Resting floors on a caged mast ladder have a trapdoor that hinges at the back. Please design the member across the back of the floor frame.

Datum: x = 0 at the front face of the cage's upright bar, positive toward the ladder; z = 0 at the frame's top; y from the middle.
- Side members of the frame: inner faces at y = ±270, 50 mm deep below z = 0.
- Hinge line at x = 75. Its two lugs, each 26 mm long in x and 4 thick, stand on your part at y = ±170.
- The shut trapdoor begins at x = 79 and must rest on your part.
- A toe board, 2 mm thick, stands along the back edge.
- The cage bar, 40 wide, joins at the back.

A climber of 1,500 N may stand on it. It lives outdoors, and we need 240 a year.

Two jobs set the section: a wide, level seat for hinges and door, and depth to span 540 mm. An unequal angle, 100 × 50, gives both from one saw cut, without welding a seat onto a beam. Its wall is 6 mm thick, where rolled angle of this size starts; a thinner one would have to be cold-formed, with a round heel, on which the toe board would find no seat.

The wide leg lies on top. The hinge lugs occupy x = 62 to 88, so 100 mm leaves 12 for weld in front of them and gives the door a lap of 21. The short leg hangs at the back, as deep as the side members, and offers the cage bar a flat face.

With 1,500 N in the middle, the moment is 1,500 × 540 / 4 = 203 N m. The section's modulus is about 4,040 mm³, so bending is 50 MPa, well inside S235. The wide leg's front edge stands 94 mm ahead of the upright leg and is held only at its ends. How far it gives under a boot is to be tried on the first floor. The angle is welded in and galvanised with its module.

The part in OpenSCAD (millimetres):

```openscad
// Tray back angle. x is the brief's x; y runs down from the frame's top,
// and z along the angle, from the side member at the brief's y = -270.

$fn = 96;

STILE = 50;
TRAY_SILL_T = 6;  // the thinnest rolled 100 x 50 angle; its sharp heel seats the toe board
TRAY_W = 640;
TRAY_OPENING = TRAY_W - 2 * STILE;
TRAY_SILL = 100;

leg = TRAY_SILL;
wall = TRAY_SILL_T;
length = TRAY_OPENING;
short_leg = STILE;

module angle_section(leg, wall, short_leg) {
    polygon([
        [0, 0],
        [leg, 0],
        [leg, wall],
        [wall, wall],
        [wall, short_leg],
        [0, short_leg]
    ]);
}

linear_extrude(height = length)
    angle_section(leg, wall, short_leg);
```
